- Cools the motor bridge chip of a small robot car, and steadies it on its circuit board.
- Datum: board top, on the chip's centreline, at the back plane of the chip's metal tab.
- Chip: 20 mm wide; its body and tab reach 4.8 mm forward of the plane. The tab has a hole for an M3 screw 18.2 mm up.
- Board: tracks run under the sink, so it must stay 1 mm clear. Two collared 1.5 mm solder pins can carry it, 6.57 mm to each side and 1.5 mm behind the plane.
- The board ends 8.5 mm behind the plane, and the next unit stands 19 mm behind it. Screw heads on the board leave 31 mm of width.
- Heat: about 2 W in steady driving, 14 W for up to 10 s at stall. Still indoor air. The chip is an L298N, with 3 K/W from its inside to its tab and 150 °C inside at most.
- 5,000 a year.

At 5,000 a year a sawn extrusion suits: one section, cut to 30 mm, then drilled and tapped. Aluminium 6063 extrudes well into thin fins, and black anodising helps it to radiate.

The section is 23 mm wide and has six fins reaching back 8.5 mm, to the board's edge. Two wings reach 6.5 mm forward past the chip, with 0.4 mm to spare on each side. That gives about 4,000 mm² of surface. At 11 W/m²K, 2 W warms it by some 45 K. Its 9.5 g take up a stall at about 1.6 K a second, so 10 s adds 16 K.

The stall sets the length. In a 25 °C room the sink ends a stall at 86 °C; the chip's 3 K/W and 0.5 K/W for a joint with thermal paste add 49 K, so its inside reaches 135 °C, 15 K under its limit. A 23 mm sink, with some 3,000 mm² and 7 g, would end the stall at 105 °C and the chip's inside at 154 °C, 4 K over. Even at 30 mm the sink runs at about 70 °C in steady driving. It stands open and can burn a finger, so the designer of the battery lid, just behind it, is asked for a hot-surface sign (ISO 7010 W017), 15 mm a side, on top of the lid at the edge nearest the sink.

The base is only 2.6 mm thick. Between the two middle fins it is 4.5 mm, to give the M3 screw enough thread. The pin holes lie at the roots of two fins, because the base alone would leave 0.35 mm behind them.

The part in CadQuery (millimetres):

```python
"""Driver heat sink. z = 0 is its underside, 1 mm above the board's top; y = 0 is the back plane of the chip's tab, and the fins point to +y."""

import cadquery as cq

SINK_W = 23
SINK_H = 30  # at 23 the chip would overheat in a stall
SINK_BASE = 2.6
SINK_FIN = 1.1
SINK_FINS = 6
SINK_WINGS, SINK_DEPTH = 6.5, 8.5
SINK_LAND = 4.5  # between the middle fins, for the screw's thread
SINK_LIFT = 1
SINK_PINS = [(s * 1.5 * (SINK_W - SINK_FIN) / (SINK_FINS - 1), 1.5) for s in (1, -1)]  # at the roots of two fins
SINK_PIN_D = 1.5
SINK_PIN_L = 3.5
CHIP_HOLE_Z = 18.2
SINK_HOLE_Z = CHIP_HOLE_Z - SINK_LIFT


def comb(width, base, depth, fins, fin, height, land=0):
    """A finned bar: its base lies on y = 0, and the fins have round tips and roots."""
    pitch = (width - fin) / (fins - 1)
    body = cq.Workplane("XY").center(0, base / 2).rect(width, base).extrude(height)
    body = body.union(
        cq.Workplane("XY").center(0, depth / 2).rarray(pitch, 1, fins, 1).rect(fin, depth).extrude(height)
    )
    if land:
        body = body.union(cq.Workplane("XY").center(0, land / 2).rect(pitch, land).extrude(height))
    return body.edges("|Z").filter(lambda e: e.Center().y > base - 0.01).fillet(0.4)


wings = (
    cq.Workplane("XY")
    .center(0, -SINK_WINGS / 2)
    .rarray(SINK_W - SINK_FIN, 1, 2, 1)
    .rect(SINK_FIN, SINK_WINGS)
    .extrude(SINK_H)
)
sink = (
    comb(SINK_W, SINK_BASE, SINK_DEPTH, SINK_FINS, SINK_FIN, SINK_H, SINK_LAND)
    .union(wings)
    .edges("|Z")
    .filter(lambda e: e.Center().y < 0.01)
    .fillet(0.4)
)

screw_hole = cq.Workplane("XZ", origin=(0, 0, SINK_HOLE_Z)).circle(3 / 2).extrude(-SINK_DEPTH)  # M3
pin_holes = cq.Workplane("XY").pushPoints(SINK_PINS).circle(SINK_PIN_D / 2).extrude(SINK_PIN_L + 0.5)

result = sink.cut(screw_hole).cut(pin_holes)
```
